- Ties together the lower ends of four motors in a tilting body, and carries their leads. Datum: the body's centre, on the motors' end faces.
- Motors: 40 mm across, at 197 mm radius, 90° apart. Each has four M3 threads, 6 mm deep, on a 25.4 mm circle, at 45° to the arms.
- The body pivots 56 mm above the datum, ±37.5° about two crossed axes at once, and turns endlessly about a fixed tower. Its soft stops give 4° more on each axis under a knock of 15 N m. The tower's top is 177 mm below the pivot and reaches 43 mm from its axis.
- Leads run from one side round to all four motors and are held by 2.5 mm cable ties.
- Low mass matters, and students should see the pivot.
- Knocks from runaway swings. Dry room; 60 a year.

The middle must stay open for the tower. With both tilts at their ends the body leans 51°. An inner edge at 178 mm radius then passes 65 mm from the tower's axis, 22 mm clear. When a knock presses both stops in by 4°, the body leans 56° and the edge passes at 49 mm, only 6 mm clear.

So the part is a ring, 430 mm outside and 356 inside. Its 37 mm band carries the motor screws, and as one closed piece it braces all four motors against each other.

Four straight chords, 12.5 mm wide, cross the inside at 146.5 mm. They carry the leads, and the windows behind them let a cable tie go right round. In the knock above, the end of a chord comes nearest to the tower, at 48 mm from its axis, which leaves only 5 mm.

Clear polycarbonate takes knocks, shows the pivot and weighs less than half as much as aluminium. The ring is routed from 5 mm sheet in one setting, with no tooling. Inside corners have radii of 5 and 10 mm, which suit the cutter and keep cracks from starting. An M3 × 10 screw then enters the motor by 5 of its 6 mm.

The model, in CadQuery:

```python
"""Lower ring. Its underside lies on z = 0; the brief's datum is the centre of its upper face, at z = 5."""

from math import cos, radians, sin, sqrt
import cadquery as cq

CLEAR = {2.5: 2.9, 3: 3.4, 4: 4.5}
ARM = 197
WINDOW_FILLET = 5
MOTOR_CIRCLE = 25.4
RING_D, RING_BORE, RING_T, CHORD_X, CHORD_W, RING_WINDOW, RING_FILLET = 430, 356, 5, 146.5, 12.5, 100, 10


def polar(radius, angle):
    return radius * cos(radians(angle)), radius * sin(radians(angle))


def bolt_circle(diameter, count, start=0):
    return [polar(diameter / 2, start + k * 360 / count) for k in range(count)]


def rotor_holes(diameter, count, start=0):
    return [(x + dx, y + dy) for x, y in bolt_circle(2 * ARM, 4) for dx, dy in bolt_circle(diameter, count, start)]


opening = (
    cq.Workplane("XY")
    .circle(RING_BORE / 2)
    .extrude(RING_T)
    .intersect(cq.Workplane("XY").rect(2 * CHORD_X, 2 * CHORD_X).extrude(RING_T))
    .edges("|Z")
    .fillet(RING_FILLET)
)

window_x = CHORD_X + CHORD_W
window_y = RING_WINDOW / 2
arc_x = sqrt((RING_BORE / 2) ** 2 - window_y**2)
window = (
    cq.Workplane("XY")
    .moveTo(window_x, -window_y)
    .lineTo(arc_x, -window_y)
    .threePointArc((RING_BORE / 2, 0), (arc_x, window_y))
    .lineTo(window_x, window_y)
    .close()
    .extrude(RING_T)
    .edges("|Z")
    .fillet(WINDOW_FILLET)
)

ring = cq.Workplane("XY").circle(RING_D / 2).extrude(RING_T).cut(opening)
for k in range(4):
    ring = ring.cut(window.rotate((0, 0, 0), (0, 0, 1), k * 90))

result = (
    ring.faces(">Z")
    .workplane(origin=(0, 0, RING_T))
    .pushPoints(rotor_holes(MOTOR_CIRCLE, 4, 45))
    .hole(CLEAR[3])
)
```
